Two of these make one rotor of a small drone, turning against the clock seen from above at up to 8,100 rpm and lifting 0.87 N together. Each swings freely on a screw 5 mm from the rotor's axis, with a shoulder 2.2 mm thick and 3.7 mm long and a head 3.7 mm wide and 1.2 mm high, so that spin straightens the pair and a hand folds it; the other blade's screw is 10 mm away, and nothing may reach beyond 70 mm from the rotor's axis. Expect knocks against furniture, and plan for 400,000 a year.

A blade that meets furniture should bend, not shatter, so it is moulded in PA6. The tip runs at 66 mm from the rotor's axis.

The root is a round boss, 5.6 mm across and 4.9 mm high, which leaves room for its neighbour 10 mm away. Its bore is 2.4 mm, and the screw's head sinks into a 4 mm recess. The seat under the head is 3.5 mm up, so the 3.7 mm shoulder takes the clamping and leaves the blade 0.2 mm of end play.

At full speed a 0.78 g blade pulls with about 17 N (0.78 g × 30 mm × 848² /s²). The boss has 11 mm² beside the bore, so that is under 2 MPa.

The chord is widest 20 to 28 mm from the screw, about 15 mm, and the angle falls from 23° at 25 mm radius to 11° near the tip, because the tip moves faster. Thickness drops from 1.4 mm near the root to about 0.7 mm, with 0.6 mm edges that still fill.

CAD program (build123d, mm):

```python
"""Blade A. Turns against the clock, seen from above.
The origin is on the axis of the blade's screw, 5 mm from the rotor's axis, at the underside of the boss; the blade points to +x."""

from math import hypot, radians, sin, tan
from build123d import *

CUT, KEEP = Mode.SUBTRACT, Mode.INTERSECT
SIDES = (1, -1)
DRAFT, RIB_DRAFT = 1.0, 0.6
BOSS_D, BOSS_H, SHOULDER_D, SHOULDER_L, BLADE_PLAY = 5.6, 4.9, 2.2, 3.7, 0.2
BLADE = [(0.5, 2.4, 3.6, -2.4, 2.1, 1.6), (4, 4.0, 4.1, -3.3, 1.8, 1.4), (8, 5.8, 5.0, -4.5, 1.0, 1.2), (13, 6.9, 5.7, -5.7, 0.0, 1.1),
         (20, 7.5, 5.6, -6.6, -0.3, 1.0), (28, 7.8, 5.0, -6.5, 0.0, 0.95), (36, 7.9, 4.5, -5.9, 0.5, 0.9), (44, 7.6, 4.2, -4.5, 1.2, 0.85),
         (51, 7.1, 4.2, -2.6, 2.0, 0.8), (57, 6.5, 4.4, -0.5, 3.0, 0.75), (62.5, 5.8, 4.6, 1.9, 3.9, 0.7)]
BLADE_L, BLADE_EDGE, CAMBER = 60.6, 0.6, 0.04


def spot(a, b, h, axis="z"):
    return Vector({"z": (a, b, h), "y": (a, h, b), "x": (h, a, b)}[axis])


def inset(points, by):
    """The outline moved inward; corner radii follow."""
    flat = [Vector(p[0], p[1]) for p in points]
    turn = 1 if sum(a.cross(b).Z for a, b in zip(flat, flat[1:] + flat[:1])) > 0 else -1
    out = []
    for k, p in enumerate(points):
        a, b = (flat[k] - flat[k - 1]).normalized(), (flat[(k + 1) % len(flat)] - flat[k]).normalized()
        q = flat[k] + Vector(-a.Y - b.Y, a.X + b.X) * (turn * by / (1 + a.dot(b)))
        r = p[2] if len(p) > 2 else 0
        out.append((q.X, q.Y, r and max(r - by * turn * (1 if a.cross(b).Z > 0 else -1), 0.15)))
    return out


def outline(points, h=0.0, axis="z"):
    """A closed wire through (a, b) or (a, b, corner radius)."""
    at, corners = [spot(p[0], p[1], h, axis) for p in points], []
    for k, p in enumerate(points):
        a, b = (at[k - 1] - at[k]).normalized(), (at[(k + 1) % len(at)] - at[k]).normalized()
        if len(p) > 2 and p[2]:
            half = radians(a.get_angle(b)) / 2
            corners.append([at[k] + a * (p[2] / tan(half)), at[k] + (a + b).normalized() * (p[2] / sin(half) - p[2]), at[k] + b * (p[2] / tan(half))])
        else:
            corners.append([at[k]])
    edges = []
    for c, d in zip(corners, corners[1:] + corners[:1]):
        if len(c) > 1:
            edges.append(Edge.make_three_point_arc(*c))
        edges.append(Edge.make_line(c[-1], d[0]))
    return Wire(edges)


def prism(points, h0, h1, draft=DRAFT, axis="z"):
    """Has the outline at h0 and narrows toward h1 (widens, if the draft is negative)."""
    if not draft:
        return Solid.extrude(Face(outline(points, h0, axis)), spot(0, 0, h1 - h0, axis))
    return Solid.make_loft([outline(points, h0, axis), outline(inset(points, abs(h1 - h0) * tan(radians(draft))), h1, axis)], True)


def peg(a, b, h0, h1, d, draft=RIB_DRAFT, axis="z"):
    """A round boss or core pin, d across at h0."""
    at, length = Plane(spot(a, b, h0, axis), z_dir=spot(0, 0, h1 - h0, axis)), abs(h1 - h0)
    return Solid.make_cone(d / 2, d / 2 - length * tan(radians(draft)), length, at) if draft else Solid.make_cylinder(d / 2, length, at)


def blade_line(row, lift=0.0, belly=0.0):
    """Leading edge, middle and trailing edge of the camber line, raised by lift (and by belly in the middle)."""
    x, ly, lz, ty, tz, _ = row
    lead, trail = Vector(x, ly, lz + lift), Vector(x, ty, tz + lift)
    return lead, (lead + trail) / 2 + Vector(0, 0, CAMBER * (lead - trail).length + belly), trail


sections = []
for row in BLADE:
    tilt = hypot(1, (row[2] - row[4]) / (row[1] - row[3]))
    top, under = (blade_line(row, s * tilt * BLADE_EDGE / 2, s * tilt * (row[5] - BLADE_EDGE) / 2) for s in SIDES)
    sections.append(Wire([Edge.make_three_point_arc(*top), Edge.make_line(top[2], under[2]), Edge.make_three_point_arc(*under[::-1]), Edge.make_line(under[0], top[0])]))
with BuildPart() as part:
    add(Solid.make_loft(sections))
    add(prism([(0, -20), (BLADE_L - 3, -20), (BLADE_L - 3, -1.2), (BLADE_L, 1.6, 2), (BLADE_L + 0.3, 20), (0, 20)], -3, 9, 0), mode=KEEP)
    add([peg(0, 0, BOSS_H / 2, z, BOSS_D) for z in (0, BOSS_H)])
    add([peg(0, 0, 0, BOSS_H, SHOULDER_D + BLADE_PLAY, 0), peg(0, 0, SHOULDER_L - BLADE_PLAY, 8, 4.0, -DRAFT)], mode=CUT)

result = part.part
```
